We need the upper anchor for the spring strut that presses a drive wheel of an indoor serving robot to the floor. It stands on a 25 mm square steel cross tube of the welded frame. Measured from the middle of the tube's top face, the strut's upper eye is centred 38 mm forward and 65 mm up. The eye is 14 mm across and 12 mm wide, and one side of it lies against your part. It turns on an 8 x 12 mm shoulder screw with an M6 thread 11 mm long. The strut hangs straight down and swings by about 2 degrees. Its 32 mm spring nut reaches to 15 mm below the eye's centre. A shelf lies 35 mm above that centre. The worst load is 300 N upward through the eye. Floor dust and splashes reach it. We build 120 a year.

The part has to reach forward over the spring nut and hold a thread beside the eye. One flat plate does both: a post 22 mm wide on the tube, with an arm 20 mm deep at its top. The arm's underside is 10 mm below the eye's centre, which leaves 5 mm over the nut.

I cut it by laser from 8 mm S235, which welds to the frame. Eight millimetres gives the M6 screw eight turns of thread; 3 mm sheet would give three. The hole is drilled and tapped in a jig.

At the post's foot, 300 N at 38 mm makes 11.4 N m, or 18 MPa. The eye's middle is 10 mm from the plate's, which adds 3 N m the weak way, or 13 MPa. Together that is far below the steel's 235 MPa. The corners are rounded to 2 mm, and the same plate serves both sides.

The part in CadQuery (millimetres):

```python
"""Strut ear. Reaches over the spring to the strut's upper eye.

Heights are from the floor, and y runs backward from the drive wheels' axis: the middle of the tube's top face is at y = 96, z = 115. One face of the plate is at x = 0.
"""

import cadquery as cq

TUBE = 25
FRAME_Z = 90
FRAME_TOP = FRAME_Z + TUBE
CROSS_Y = 96
STRUT_Y = 58
STRUT_Z = 50
STRUT_L = 130
STRUT_TOP = STRUT_Z + STRUT_L
STRUT_EAR_T = 8
STRUT_EAR = [(CROSS_Y - 11, FRAME_TOP), (CROSS_Y + 11, FRAME_TOP), (CROSS_Y + 11, STRUT_TOP - 10), (CROSS_Y - 9, STRUT_TOP + 10), (STRUT_Y - 10, STRUT_TOP + 10),
             (STRUT_Y - 10, STRUT_TOP - 10), (CROSS_Y - 19, STRUT_TOP - 10), (CROSS_Y - 11, STRUT_TOP - 18)]

ear = cq.Workplane("YZ").polyline(STRUT_EAR).close().extrude(STRUT_EAR_T).edges("|X").fillet(2)
ear = ear.cut(cq.Workplane("YZ").center(STRUT_Y, STRUT_TOP).circle(6 / 2).extrude(STRUT_EAR_T))

result = ear
```
